Upper half of the still body of a rolling camera robot; 50,000 a year, indoors. Datum: ball centre, x along the axle, y rearward, z up from the seam.
- Lower shell: 95.9 mm sphere, meeting at z = 0; its front has a round cut-out, 21.2° half-angle, about an axis 9° above the seam. Along the rear a lip stands 1.5 mm above the seam, 46.4 mm in outer radius and 34.4 mm wide along x.
- Side plates: 84 mm discs, 1.5 thick, outer faces at x = ±20.5; 2 mm screws at y = ±18.75, z = 32.5, in 7 mm cups that reach in to x = ±17.2 and bear on the shell's bosses.
- Camera window: 17.8° half-angle, 14° above the seam.
- Laser: 6 mm diameter, 10.5 long, nose at y = -27, z = 34.
- Speaker: 20 mm diameter, facing up at y = 27, z = 25.
- Wand plug: about 7.8 mm, tapered, at y = 11.6.
- Rear: receiver window 17 x 10.5 at z = 14.2; keys at x = ±12.7, z = 12.
- Camera bracket: top edge at y = -23.6, z = 26.5; pushes rearward with about 15 N.
- Warm air must escape.

Nearly everything here enters from a different direction, so the shell is injection moulded in white ABS, parted on the seam, with slides for the front, rear and side openings. The wall is 1.8 mm.

A round chin runs below the seam into the lower shell's cut-out. The camera window's whole ledge then lies in one piece, with no joint across it.

The wand's socket is 8 mm deep and tapers 2° a side, so the plug tightens as it goes in. The speaker sits in a collar under 19 holes of 1.4 mm. Two saddles take the laser, which is glued in. Eight slots at the rear let warm air out.

Two 1.2 mm ribs at x = ±8 end about 0.2 mm behind the camera bracket's top edge. A push on the lens closes that gap, and the ribs carry it into the shell.

Screw bosses run along x and are tied to the wall by webs, cored from the side to limit sink marks.

CAD program (build123d, mm):

```python
"""Upper shell."""

import functools
from math import cos, radians, sin, sqrt, tan
from build123d import *

DRAFT, FINE_DRAFT = 1.0, 0.6
GLUE_GAP = 0.05
BOSS_D = 4.2
PILOT_D = 1.7
RIB = 1.2
RIB_ROOT = RIB / 2  # radius at the root of a collar or boss; walls meet with half their thickness
BALL_R = 95.9 / 2
BAND_HALF, WALL = 20.5, 1.8
ROOM_R = BALL_R - WALL
RIM_R = 45.3  # inside of the thicker rim along the seam
SEAM_TILT = 14  # the seam runs through the axis, low at the front
LIP_R, LIP_H = 46.4, 1.5
CHIN_RISE = 9
CHIN_ANGLE = 21
WINDOW_ANGLE, WINDOW_T, APERTURE_ANGLE, SEAT_PAD = 18, 1.2, 16, 43.2
LENS_RISE = SEAM_TILT + 7
LASER_Z, LASER_HOLE_D = 34, 3.0
LASER_D, LASER_NOSE_Y, LASER_L, LASER_SADDLES = 6, -27, 10.5, (-25, -19)
SOCKET_Y, SOCKET_D, SOCKET_DEPTH, SOCKET_TAPER = 11.6, 7.8, 8, 2
SOCKET_Z = sqrt(BALL_R**2 - SOCKET_Y**2)
SPEAKER_Y = 27
SPEAKER_Z = 25
SPEAKER_D = 20
GRILLE_D, GRILLE_RINGS = 1.4, ((2.8, 6), (5.6, 12))
KEY_X = 12.7
KEY_Z = 12
KEY = (5, 3.6)
RESET_D = 2
PORT_Z, PORT_W, PORT_H, PORT_BACK, PORT_TAPER = 14.2, 17, 10.5, 40, 3  # the docking receivers' window
VENT_X = 13.6
VENT = (6, 1.6)
OUTLETS = (18.5, 21.5, 24.5, 27.5)
PLATE_SCREW_R, PLATE_SCREW_ANGLES, PLATE_BOSS = 37.5, (60, 120, 225, 315), (11.5, 17.2)
PLATE_SCREWS = [(PLATE_SCREW_R * cos(radians(a)), PLATE_SCREW_R * sin(radians(a))) for a in PLATE_SCREW_ANGLES]
BRACKET_Z = 31.5
BRACKET_Y = 1.5
BRACKET_H = 29.6
BACKSTOP_X = 8
PLATE_R = 42
PLATE_T = 1.5
UP = (Align.CENTER, Align.CENTER, Align.MIN)
FAR = 60


def lean(height, draft=DRAFT):
    return abs(height) * tan(radians(draft))


def radial(rise):
    """The plane through the ball's centre whose z looks forward, so many degrees above the seam."""
    return Plane(Rot(90 - rise, 0, 0))


def post(x, y, tip, root, d=BOSS_D, draft=FINE_DRAFT, on=Plane.XY, mode=Mode.ADD):
    """A drafted round post, d across at its free end."""
    with Locations(on.location * Plane((x, y, root), z_dir=(0, 0, tip - root)).location):
        Cone(d / 2 + lean(tip - root, draft), d / 2, abs(tip - root), align=UP, mode=mode)


def rod(x, y, z0, z1, d, on=Plane.XY, mode=Mode.ADD):
    with Locations(on.location * Pos(x, y, min(z0, z1))):
        Cylinder(d / 2, abs(z1 - z0), align=UP, mode=mode)


def block(x, y, z0, z1, w, l, mode=Mode.ADD):
    with Locations((x, y, min(z0, z1))):
        Box(w, l, abs(z1 - z0), align=UP, mode=mode)


def rib(x, y, tip, root, w, l, draft=FINE_DRAFT, corner=0, on=Plane.XY, mode=Mode.ADD):
    """A drafted rib or pad, w by l at its free end."""
    grow = lean(tip - root, draft)
    with BuildSketch(Plane(on.location * Plane((x, y, root), (1, 0, 0), (0, 0, tip - root)).location)) as foot:
        if corner:
            RectangleRounded(w + 2 * grow, l + 2 * grow, corner + grow)
        else:
            Rectangle(w + 2 * grow, l + 2 * grow)
    extrude(foot.sketch, abs(tip - root), taper=draft, mode=mode)


def round_corners(outline, corners):
    """Rounds the corners (u, v, radius) of the sketch that is being drawn."""
    for u, v, radius in corners:
        fillet(outline.vertices().sort_by_distance((u, v))[0], radius)


def turned(*points, mode=Mode.ADD):
    """Revolves an outline of (r, z) points about z; a third size rounds that corner."""
    with BuildSketch(Plane.XZ) as outline:
        Polygon(*[point[:2] for point in points], align=None)
        round_corners(outline, [point for point in points if len(point) == 3])
    revolve(outline.sketch.faces(), Axis.Z, mode=mode)


def at_height(edges, z):
    """The edges that lie level at z."""
    return edges.filter_by(lambda edge: all(abs((edge @ t).Z - z) < 0.001 for t in (0, 0.4, 1)))


def ball(r, side=1, mode=Mode.ADD):
    """A sphere about the wheel axis, whole on that side of the seam."""
    Sphere(r, rotation=(0, 90 * side, 0), mode=mode)


def beam(rise, angle, mode=Mode.ADD):
    """A cone from the ball's centre through the front of the band."""
    post(0, 0, FAR / 2, FAR, 2 * lean(FAR / 2, angle), angle, radial(rise), mode)


FRONT, REAR = Plane.XZ, Plane((0, 0, 0), (-1, 0, 0), (0, 1, 0))  # z looks out of the band; y is up in both


def hollow(side):
    """The hollow of a half shell: a sphere, with a drafted rim that runs on past the seam."""
    z = sqrt(ROOM_R**2 - (RIM_R - 0.15) ** 2)
    with BuildSketch(Plane.XZ) as outline:
        with BuildLine():
            Polyline((0, side * ROOM_R), (0, -2 * side * z), (RIM_R + 0.3, -2 * side * z), (RIM_R - 0.15, side * z))
            TangentArc((0, side * ROOM_R), (RIM_R - 0.15, side * z), tangent=(1, 0))
        make_face()
    revolve(outline.sketch.faces(), Axis.Z)


@functools.cache
def upper_room():
    """What the core leaves free in the upper shell, before bosses and ribs."""
    with BuildPart() as room:
        hollow(1)
        # a dished pad backs the window's ledge
        split(bisect_by=radial(SEAM_TILT).offset(SEAT_PAD), keep=Keep.BOTTOM)
        post(0, 0, SEAT_PAD + 0.4, SEAT_PAD, 2 * lean(SEAT_PAD, APERTURE_ANGLE) - 1, 91 - SEAM_TILT, radial(SEAM_TILT))
    return room.part


def plate_bosses(side):
    """Screw bosses along the wheel axis, each tied to the wall by a web."""
    for y, z in PLATE_SCREWS:
        if z * side > 0:
            for way in (-1, 1):
                rod(y, z, way * PLATE_BOSS[0], way * PLATE_BOSS[1], BOSS_D, Plane.YZ, Mode.SUBTRACT)
                rib(way * sum(PLATE_BOSS) / 2, y, z, side * BALL_R, PLATE_BOSS[1] - PLATE_BOSS[0], BOSS_D, mode=Mode.SUBTRACT)


def plate_seat(side, way, mode=Mode.SUBTRACT):
    """The round seat of one side plate, the pilots of its screws, and a core in each boss's web."""
    post(0, 0, way * (BAND_HALF - PLATE_T - 0.2), way * (BAND_HALF + 1), 2 * PLATE_R + 0.1, DRAFT, Plane.YZ, mode)
    for y, z in PLATE_SCREWS:
        if z * side > 0:
            rod(y, z, way * (PLATE_BOSS[0] - 0.5), way * BAND_HALF, PILOT_D, Plane.YZ, mode)
            post(y, side * sqrt((PLATE_R - 1.3) ** 2 - y**2), way * (PLATE_BOSS[0] + RIB), way * BAND_HALF, 1.8, on=Plane.YZ, mode=mode)


def seam_lip(play=0.0, mode=Mode.ADD):
    """The lip along the rear of the seam, or with play its rebate."""
    with BuildPart() as lip:
        turned((RIM_R - 10 * play, 0), (LIP_R + play, 0), (LIP_R + play - 0.1, LIP_H + play), (RIM_R - 10 * play + 0.05, LIP_H + play))
        block(0, FAR / 2, 0, FAR, 2 * (PLATE_BOSS[1] + 2 * play), FAR, Mode.INTERSECT)
    add(lip.part, mode=mode)


@functools.cache
def upper_front_openings():
    with BuildPart() as openings:
        beam(SEAM_TILT, WINDOW_ANGLE)
        ball(BALL_R - WINDOW_T - GLUE_GAP, mode=Mode.SUBTRACT)
        beam(SEAM_TILT, APERTURE_ANGLE)
        post(0, LASER_Z, -LASER_NOSE_Y + 0.3, FAR, LASER_HOLE_D, DRAFT, FRONT)
    return openings.part


def receiver_port(play=0.0, mode=Mode.ADD):
    rib(0, PORT_Z, PORT_BACK, FAR, PORT_W - 2 * play, PORT_H - 2 * play, PORT_TAPER, 1.5 - play, REAR, mode)


def vents(heights):
    with BuildPart() as slots:
        for z in heights:
            for x in (-VENT_X, VENT_X):
                rib(x, z, 0.6 - sqrt(RIM_R**2 - (VENT_X + 2) ** 2 - z**2), -FAR, *VENT)
    add(FRONT * slots.part)


@functools.cache
def upper_rear_openings():
    with BuildPart() as openings:
        receiver_port()
        rib(KEY_X, KEY_Z, RIM_R - 5, FAR, KEY[0] + 0.2, KEY[1] + 0.2, FINE_DRAFT, 1.3, REAR)
        post(-KEY_X, KEY_Z, RIM_R - 5, FAR, RESET_D + 0.2, FINE_DRAFT, REAR)
        vents(OUTLETS)
    return openings.part


def wand_socket(tight=0.0, short=0.0, mode=Mode.SUBTRACT):
    depth = SOCKET_DEPTH - short
    post(0, SOCKET_Y, SOCKET_Z - depth, FAR, SOCKET_D + tight - 2 * lean(depth, SOCKET_TAPER), SOCKET_TAPER, mode=mode)


with BuildPart() as room:
    add(upper_room())
    # wand socket, and the speaker's collar with its shoulder; their roots are rounded into the wall
    post(0, SOCKET_Y, SOCKET_Z - SOCKET_DEPTH - RIB, BALL_R, SOCKET_D + 2 * RIB, DRAFT, mode=Mode.SUBTRACT)
    with BuildPart(mode=Mode.SUBTRACT):
        post(0, SPEAKER_Y, SPEAKER_Z - 2.5, BALL_R, SPEAKER_D + 2 * RIB + 0.2, DRAFT)
        post(0, SPEAKER_Y, SPEAKER_Z, 0, SPEAKER_D + 0.15, mode=Mode.SUBTRACT)
        post(0, SPEAKER_Y, BALL_R, 0, SPEAKER_D - 2.2, DRAFT, mode=Mode.SUBTRACT)
    fillet(room.edges().filter_by(lambda edge: edge.center().Z > SPEAKER_Z and edge.geom_type == GeomType.BSPLINE
                                  and abs(edge.center().length - ROOM_R) < 0.01), RIB_ROOT)
    plate_bosses(1)
    # saddles that the laser is glued into
    for y in LASER_SADDLES:
        rib(0, y, LASER_Z + 0.6, BALL_R, LASER_D + 2 * RIB, RIB, mode=Mode.SUBTRACT)
    rod(0, LASER_Z, -LASER_NOSE_Y - LASER_L, -LASER_NOSE_Y - 1, LASER_D + 2 * GLUE_GAP, FRONT)
    # backstops behind the front bracket's top take a push on the lens
    edge = radial(LENS_RISE).from_local_coords((0, BRACKET_Y + BRACKET_H / 2, BRACKET_Z))
    for x in (-BACKSTOP_X, BACKSTOP_X):
        rib(x, edge.Y + 2.7, edge.Z - 1.5, BALL_R, RIB, 5, mode=Mode.SUBTRACT)
with BuildPart() as shell:
    block(0, 0, 0, FAR, 2 * BAND_HALF, 2 * FAR)
    beam(CHIN_RISE, CHIN_ANGLE)
    ball(BALL_R, mode=Mode.INTERSECT)
    add(room.part, mode=Mode.SUBTRACT)
    add(upper_front_openings(), mode=Mode.SUBTRACT)
    seam_lip(0.1, Mode.SUBTRACT)
    for way in (-1, 1):
        plate_seat(1, way)
    add(upper_rear_openings(), mode=Mode.SUBTRACT)
    wand_socket()
    fillet(at_height(shell.edges(Select.LAST), SOCKET_Z - SOCKET_DEPTH), RIB_ROOT)
    # speaker grille
    with Locations((0, SPEAKER_Y, SPEAKER_Z)):
        Cylinder(GRILLE_D / 2, FAR, align=UP, mode=Mode.SUBTRACT)
        for r, count in GRILLE_RINGS:
            with PolarLocations(r, count):
                Cylinder(GRILLE_D / 2, FAR, align=UP, mode=Mode.SUBTRACT)

result = shell.part
```
